- The sliding inner section of an excavator's telescopic dipper.
- Datum: the hanger pin at its front end, which carries the grab. Two cheeks on the section's sides hold that pin, and are 88.9 mm apart inside.
- It slides 400 mm inside a tube measuring 101.6 × 114.3 mm inside, the larger size upright.
- Front slide pads, fixed in the outer tube, press on all four faces. They lie 265 mm behind the pin when in, and 665 mm when out.
- This part carries the rear pads: 50 mm discs, 4.6 mm thick on 1.5 mm shims, each with a 20 mm spigot that reaches 4.5 mm into the face.
- A cylinder lies inside, reaching 40 mm above its axis. Its 77.4 mm wide eye takes a 25 mm pin 160 mm behind the datum, and it pushes 21 kN. When in, its valve ends 920 mm behind the datum.
- Load: 1.9 kN hanging from the pin.

A hollow section in S355, 88.9 × 101.6 mm with a 4.76 mm wall, fits between the cheeks as it comes. It leaves the same 6.35 mm gap to the outer tube on all four sides, so one pad and shim size serves every face. Inside, 79.4 mm of width takes the cylinder's eye, and 46 mm above the axis clears its pipe.

The tube runs from 108 to 915 mm behind the pin. The tail then stops 5 mm short of the cylinder's valve when drawn in. The rear pads sit at 880 mm, which keeps 215 mm between the two sets of pads when out.

Bending at the front pads is 1.9 kN × 665 mm / 48,400 mm³ = 26 MPa, so fit sets the section, not strength. It is sawn and drilled: one 20 mm hole in each face for the pads' spigots, and a 25 mm cross hole reamed after welding.

The model, in FreeCAD:

```python
"""Telescope tube. Origin at the hanger's pin."""

import FreeCAD as App
import Part
from FreeCAD import Vector

T5 = 4.76
NARROW = 88.9
ARM_H = 101.6
ARM_L = 915
ARM_END = 108
ARM_EYE = 160
PAD_SPIGOT = 20
PAD_BACK = 35


def hole(x, d, axis):
    return Part.makeCylinder(d / 2, 2 * ARM_H, Vector(x, 0, 0) - axis * ARM_H, axis)


def rounded_bar(w, h, r, length):
    bar = Part.makeBox(length, w, h, Vector(0, -w / 2, -h / 2))
    corners = [e for e in bar.Edges if e.BoundBox.XLength > length / 2]
    return bar.makeFillet(r, corners)


def hollow_section(w, h, wall, length):
    outer = rounded_bar(w, h, 2 * wall, length)
    inner = rounded_bar(w - 2 * wall, h - 2 * wall, wall, length)
    return outer.cut(inner)


Y = Vector(0, 1, 0)
Z = Vector(0, 0, 1)

tube = hollow_section(NARROW, ARM_H, T5, ARM_L - ARM_END)
tube.translate(Vector(-ARM_L, 0, 0))
tube = tube.cut(hole(PAD_BACK - ARM_L, PAD_SPIGOT, Y))
tube = tube.cut(hole(PAD_BACK - ARM_L, PAD_SPIGOT, Z))
tube = tube.cut(hole(-ARM_EYE, 25, Y))

result = tube
Part.show(result)
```
